Twelve separate teeth, each wound before they are joined, form the stator of an eight-pole motor that turns at up to 6,000 rpm; this sheet is stacked 13 mm high to make one tooth with its share of the yoke, and 9.36 million are needed a year. From the shaft's axis, the rotor ends at radius 13.5 and the housing's seat lies at 27.05, an insulator's 1.4 mm peg enters at radius 24.2, and a 2.5 mm pin reaches in to radius 25.9 to fix the angle. Each side of the tooth must leave room for 155 turns of 0.35 mm wire over a 0.125 mm liner, and the closed ring is welded from outside without the seam touching its seat.

At 6,000 rpm eight poles give 400 Hz, so the iron is thin sheet: 0.5 mm M400-50A, 26 to a stack. Millions a year justify a progressive die. It raises two dimples 0.25 mm high in each sheet after a stack's first, which has holes instead, and presses them into the sheet before, so whole stacks leave the press.

The bore of 27.8 mm leaves an air gap of 0.4 mm. The tooth is 4.6 mm wide and spreads to 6.2 mm at its tip, which leaves slots 1.0 mm open. That is acceptable because winding is done on the open segment. The yoke is 2.7 mm deep at the joints, before the weld groove; half the tooth's width is 2.3 mm.

A round tongue on one side enters a groove in the next segment with 0.05 mm of play. Weld grooves 0.4 mm deep keep the seam below the 54 mm outside. A 2.6 mm keyway takes the pin.

CAD program (build123d, mm):

```python
"""Stator lamination. The die's last station presses each sheet's dimples into the sheet before, so that whole stacks leave it."""

import math
from build123d import *

STATOR_PIN_D = 2.5
SLOTS = 12
STATOR_D = 54
STATOR_BORE = 27.8
SHEET = 0.5
TOOTH_W, YOKE_X, TIP_X, TIP_W, SLOT_R = 4.6, 23.5, 15, 6.2, 0.25
TONGUE_AT, TONGUE_R, TONGUE_PLAY = 25.45, 0.55, 0.05
WELD_GROOVE_R, WELD_GROOVE_DEPTH = 0.8, 0.4  # the seam between two segments lies below the stator's seat
KEYWAY_W, KEYWAY_X = STATOR_PIN_D + 0.1, 25.7
DIMPLES_X, DIMPLE_D, DIMPLE_H, DIMPLE_GRIP = (16.8, 21.4), 1.5, 0.25, 0.01  # they lock each sheet to the next
PEG_X = 24.2
PEG_HOLE = 1.5
ON = (Align.CENTER, Align.CENTER, Align.MIN)


def polar(r, angle):
    return r * math.cos(math.radians(angle)), r * math.sin(math.radians(angle))


def slope(length, angle):
    return length * math.tan(math.radians(angle))


TOOTH_PITCH = 360 / SLOTS

# The first sheet of a stack has holes in place of its dimples; it is drawn like the others
half, flare = TOOTH_PITCH / 2, (TIP_W - TOOTH_W) / 2
side = [(STATOR_BORE / 2 - 1, TIP_W / 2), (TIP_X - flare, TIP_W / 2), (TIP_X, TOOTH_W / 2), (YOKE_X, TOOTH_W / 2), (YOKE_X, slope(YOKE_X, half)), polar(STATOR_D, half)]
with BuildPart() as lamination:
    with BuildSketch() as outline:
        Polygon(*[(x, -y) for x, y in side], *side[::-1], align=None)
        fillet([v for v in outline.vertices() if abs(abs(v.Y) - TOOTH_W / 2) < 0.01], SLOT_R)
        Circle(STATOR_D / 2, mode=Mode.INTERSECT)
        Circle(STATOR_BORE / 2, mode=Mode.SUBTRACT)
        with Locations(polar(TONGUE_AT, half)):
            Circle(TONGUE_R)
        with Locations(polar(TONGUE_AT, -half)):
            Circle(TONGUE_R + TONGUE_PLAY, mode=Mode.SUBTRACT)
        with Locations([polar(STATOR_D / 2 - WELD_GROOVE_DEPTH + WELD_GROOVE_R, a) for a in (-half, half)]):
            Circle(WELD_GROOVE_R, mode=Mode.SUBTRACT)
        with Locations((KEYWAY_X, 0)):
            RectangleRounded(2 * KEYWAY_W, KEYWAY_W, SLOT_R, align=(Align.MIN, Align.CENTER), mode=Mode.SUBTRACT)
        with Locations((PEG_X, 0)):
            Circle(PEG_HOLE / 2, mode=Mode.SUBTRACT)
    extrude(amount=SHEET)
    with Locations([(x, 0) for x in DIMPLES_X]):
        Cylinder(DIMPLE_D / 2, SHEET + DIMPLE_H, align=ON)
        Cylinder((DIMPLE_D - DIMPLE_GRIP) / 2, DIMPLE_H, align=ON, mode=Mode.SUBTRACT)

result = lamination.part
```
